A bottom-side alignment microscope slides on this shelf, outside a machine's side wall. Datum: the middle of its rail, on the rail's underside; x points away from the wall, y along it.

The wall's face is at x = −81.5. It is 20 mm thick, with 6.6 mm holes at y = −20, 20 and 95, 7.5 mm below the datum. The rail lies along x: 160 long, 15 wide, M3 holes every 40 mm. Its carriage, 58.8 mm long, travels ±42 mm and must be stopped 1.5 mm beyond that.

The motor's bracket covers x 58 to 88 and y 68 to 112, with M4 screws at x = 65, y = 82.5 and 97.5. Two limit switches at x = ±52 each take an M3 screw at y = 96 and have a 2.4 mm peg, for a 2.5 mm hole, at y = 88.

The load is about 1.6 kg, and sag blurs the picture. The same piece must serve both walls, turned half round. We need 100 a year.

I make it a plain plate, milled from 6061 and anodised, 181.5 x 150 x 15 mm. Its inner edge butts against the wall, and three M6 screws come through the wall into that edge. The thickness follows from them: a 6 mm thread in the middle of 15 mm leaves 4.5 mm on each side.

That is also stiff enough. 16 N at 81.5 mm from the wall bends a section of 150 x 15 mm by about 1 µm.

The rail's four M3 threads, the bracket's two M4 threads and the switches' holes are all in the top face, so they come from one side. Two 6 mm dowels stop the carriage, one at each end of the rail, at x = ±75.9: 42 + 1.5 of travel, 29.4 of carriage and 3 of dowel. They stand 12 mm to either side of the rail's middle, clear of the rail. The bracket and the switches lie to one side of the rail, but on the other wall the whole microscope is turned half round, not mirrored, and the wall's holes with it, so one piece fits both walls.

The model, in FreeCAD:

```python
"""Scope shelf."""

import FreeCAD as App
import Part
from FreeCAD import Vector

UP = Vector(0, 0, 1)
LEFT = Vector(-1, 0, 0)
SIDES = (-1, 1)
HALF_TURN = App.Rotation(UP, 180)
PITCH = {3: 0.5, 4: 0.7, 6: 1}
SCREW_LENGTHS = (6, 8, 10, 12, 16, 20, 25, 30, 35, 40, 45, 50, 55, 60, 65, 70)


class Span:
    """The room that a piece takes: (from, to) along each axis, or one number for that much to both sides."""

    def __init__(self, x, y, z):
        x, y, z = (a if isinstance(a, tuple) else (-a, a) for a in (x, y, z))
        (self.x0, self.x1), (self.y0, self.y1), (self.z0, self.z1) = x, y, z
        self.dx, self.dy, self.dz = (b - a for a, b in (x, y, z))
        self.zm = sum(z) / 2


class Screws:
    """A pattern of screws. The points lie on the tapped face, way points to the heads, grip is what they clamp."""

    def __init__(self, d, points, way, grip, bite=None):
        self.d, self.points, self.way, self.grip = d, points, way, grip
        self.length = next(n for n in SCREW_LENGTHS if n >= grip + (bite or 1.4 * d))


def pair(half, middle=0):
    return (middle - half, middle + half)


def row(count, pitch, middle=0):
    return [middle + (k - (count - 1) / 2) * pitch for k in range(count)]


RAIL_H = 10
RAIL_PITCH = 40
RAIL_SINK = 4.5
GUIDE_H = 16
CARRIAGE = Span(29.4, 16, (4, GUIDE_H))
PLATE = 12
TIER = GUIDE_H + PLATE
NUT_SEAT = 10
FEED_ASIDE = 25  # the screw's axis beside the moving plate
BRACKET_T = 8
NUT_BLOCK, NUT_BOSS = Span(NUT_SEAT, (-12, 42), (8.5, 34)), 12  # it passes 0.5 over the limit switches
DOWEL = 6
DOWEL_SEAT = 5.98
STOP_DEPTH = 8
SENSOR_PEG, SENSOR_PEG_AT = 2.5, Vector(0, -4, 0)
SENSOR_SCREW_AT = Vector(0, -12, 0)
OVERTRAVEL = 1.5  # from a limit switch to the hard stop behind it

WALL = Span((210, 230), (6, 950), (730, 1239))
SCOPE_TRAVEL = 42
SCOPE_REACH = 88
SLIDE = Span(20, (-45, 65), (GUIDE_H, TIER))
BOTTOM_RAIL = 160
BOTTOM_X = 311.5
SCOPE_SHELF = Span((WALL.x1 - BOTTOM_X, 100), (-35, 115), (-15, 0))
SCOPE_SHELF_SCREWS = Screws(6, [Vector(SCOPE_SHELF.x0, y, SCOPE_SHELF.zm) for y in (-20, 20, 95)], LEFT, WALL.dx)

# The feed's bracket and limit switches face back along the shelf
bracket = App.Placement(Vector(SCOPE_REACH, SLIDE.y1 + FEED_ASIDE, 0), HALF_TURN)
limits = [bracket * App.Placement(Vector(SCOPE_REACH + x, NUT_BOSS / 2, 0), App.Rotation())
          for x in pair(SCOPE_TRAVEL + NUT_BLOCK.x1)]

BRACKET_SCREWS = Screws(4, [bracket.multVec(Vector(23, y, 0)) for y in pair(7.5)], UP, BRACKET_T)
SENSOR_SCREWS = Screws(3, [limit.multVec(SENSOR_SCREW_AT) for limit in limits], UP, 4, bite=4)
RAIL_SCREWS = Screws(3, [Vector(x, 0, 0) for x in row(BOTTOM_RAIL // RAIL_PITCH, RAIL_PITCH)], UP, RAIL_H - RAIL_SINK)


def stop_pins(reach):
    """Two pins beside a rail, which stop a carriage that has run past its limit switch, that far from the middle."""
    return [Vector(side * (reach + OVERTRAVEL + CARRIAGE.x1 + DOWEL / 2), side * 12, -STOP_DEPTH) for side in SIDES]


def bore(d, ends, points, way=UP):
    """Cylinders from one end to the other, measured from each point that way."""
    return [Part.makeCylinder(d / 2, ends[1] - ends[0], p + way * ends[0], way) for p in points]


def tap(*patterns):
    """Tapped holes for these screws: the thread runs two pitches past the tip and the drill two further."""
    holes = []
    for screws in patterns:
        pitch = PITCH[screws.d]
        depth = screws.length - screws.grip + 2 * pitch
        holes += bore(screws.d, (-depth, 0), screws.points, screws.way)
        holes += bore(screws.d - pitch, (-depth - 2 * pitch, -depth), screws.points, screws.way)
    return holes


part = Part.makeBox(SCOPE_SHELF.dx, SCOPE_SHELF.dy, SCOPE_SHELF.dz, Vector(SCOPE_SHELF.x0, SCOPE_SHELF.y0, SCOPE_SHELF.z0))
holes = bore(DOWEL_SEAT, (-0.5, STOP_DEPTH), stop_pins(SCOPE_TRAVEL))
holes += bore(SENSOR_PEG, (-3, 0), [limit.multVec(SENSOR_PEG_AT) for limit in limits])
holes += tap(SENSOR_SCREWS, SCOPE_SHELF_SCREWS, RAIL_SCREWS, BRACKET_SCREWS)

result = part.cut(holes)
Part.show(result)
```
